Rear wall for the control housing on the left of an oven. It closes the space between the housing's floor and roof, whose rear flanges end 20 and 382 mm above the floor's underside, and from the cabinet's wall to the side cover, 141 mm out. It is welded to both flanges.

Positions are outward from the cabinet's wall, then up from the floor's underside:

- fuse holder, 12.7 mm hole: 100, 83;
- cord bushing, 14 mm hole with flats 12.6 apart above and below: 70, 34;
- two thermostats inside, with 6 mm reset buttons to be pressed from outside: 42 and 90, 248; M4 screws 14 either side of each;
- side cover, ST4.2 screws 10.5 from the back: 41, 201 and 361 up.

For service, two pipe ends 22 long and 20 across, centred 313 up on the cabinet's wall, must pass out backward. Live parts lie inside. 600 yearly.

The loads are a finger on a button and a tug on the cord, so 1.2 mm DC01 sheet is enough. It is laser cut, folded once, welded in and powder coated with the housing.

The flat is 362 high and fits edge to edge between the two flanges. Its only bend, on the outer side, makes a 20 mm flange with three 3.2 mm pilots, so the cover's screws have something to bite in. On the other side the sheet stops 0.3 short of the cabinet.

All openings are cut in the flat. The cord's hole keeps its two flats, which stop the bushing from turning. The reset buttons get 7 mm holes, 0.5 clear all round, and the thermostats' screws 4.5 mm.

The pipe ends need an open path rather than a hole. A notch 26 x 26 in the cabinet-side edge passes them with 3 mm above and below and 4 mm beyond their ends. It must be covered in use, because of the live parts.

The model, in CadQuery:

```python
"""Housing back.

x = 0 is its outer face, and +x runs into the housing. y = 0 is the cabinet's wall, and outward is -y.
z = 0 is the bench under the oven's feet, 12 below the floor's underside: take 12 off z for the brief's heights.
"""

import cadquery as cq

SIDES = (-1, 1)
SHEET = 1.2
BEND = 2 * SHEET  # outside radius
PILOT = 3.2  # for ST4.2 tapping screws
CLEAR = {3: 3.4, 4: 4.5, 4.2: 4.8, 5: 5.5, 6: 6.6, 6.35: 7, 8: 9}
FOOT_H = 12
HEIGHT = 402
TOP = FOOT_H + HEIGHT
MID_Z = FOOT_H + HEIGHT / 2
SCREW_EDGE = 10.5
PORT_Z = 325
PORT_NOTCH = 26  # lets the two pipe ends out backward for service
HOUSING_W = 141
HOUSING_FLANGE = 20
COVER_SCREW_UP = 160
COVER_POINTS = [(SCREW_EDGE, MID_Z + b * COVER_SCREW_UP) for b in (-1, 0, 1)]
CORD_AT = (0, -70, 46)
BUSH_HOLE = 14
BUSH_FLATS = 12.6
FUSE_AT = (-100, 95)
FUSE_HOLE = 12.7
THERMOSTATS = [(y, 260) for y in (-90, -42)]
THERMOSTAT_PITCH = 28
RESET_D = 6
THERMOSTAT_SCREWS = [(y + s * THERMOSTAT_PITCH / 2, z) for y, z in THERMOSTATS for s in SIDES]


def holes(points, d):
    """Cutters for round holes through the back sheet, at (y, z) points."""
    return cq.Workplane("YZ").pushPoints(points).circle(d / 2).extrude(SHEET)


z0, z1 = FOOT_H + HOUSING_FLANGE, TOP - HOUSING_FLANGE

# the sheet and its flange, folded along the outside edge
back = (
    cq.Workplane("XY", origin=(0, 0, z0))
    .moveTo(0, -0.3)
    .lineTo(0, BEND - HOUSING_W)
    .tangentArcPoint((BEND, -HOUSING_W), relative=False)
    .lineTo(HOUSING_FLANGE, -HOUSING_W)
    .lineTo(HOUSING_FLANGE, SHEET - HOUSING_W)
    .lineTo(BEND, SHEET - HOUSING_W)
    .tangentArcPoint((SHEET, BEND - HOUSING_W), relative=False)
    .lineTo(SHEET, -0.3)
    .close()
    .extrude(z1 - z0)
)

cover_holes = (
    cq.Workplane("XZ", origin=(0, -HOUSING_W, 0))
    .pushPoints(COVER_POINTS)
    .circle(PILOT / 2)
    .extrude(-SHEET)
)
port_notch = cq.Workplane("XY", origin=(0, -PORT_NOTCH, PORT_Z)).box(
    SHEET, PORT_NOTCH, PORT_NOTCH, centered=(False, False, True)
)
cord_hole = (
    cq.Workplane("YZ", origin=CORD_AT)
    .circle(BUSH_HOLE / 2)
    .extrude(SHEET)
    .intersect(cq.Workplane("YZ", origin=CORD_AT).rect(BUSH_HOLE, BUSH_FLATS).extrude(SHEET))
)

result = (
    back.cut(cover_holes)
    .cut(holes([FUSE_AT], FUSE_HOLE))
    .cut(holes(THERMOSTATS, RESET_D + 1))
    .cut(holes(THERMOSTAT_SCREWS, CLEAR[4]))
    .cut(port_notch)
    .cut(cord_hole)
)
```
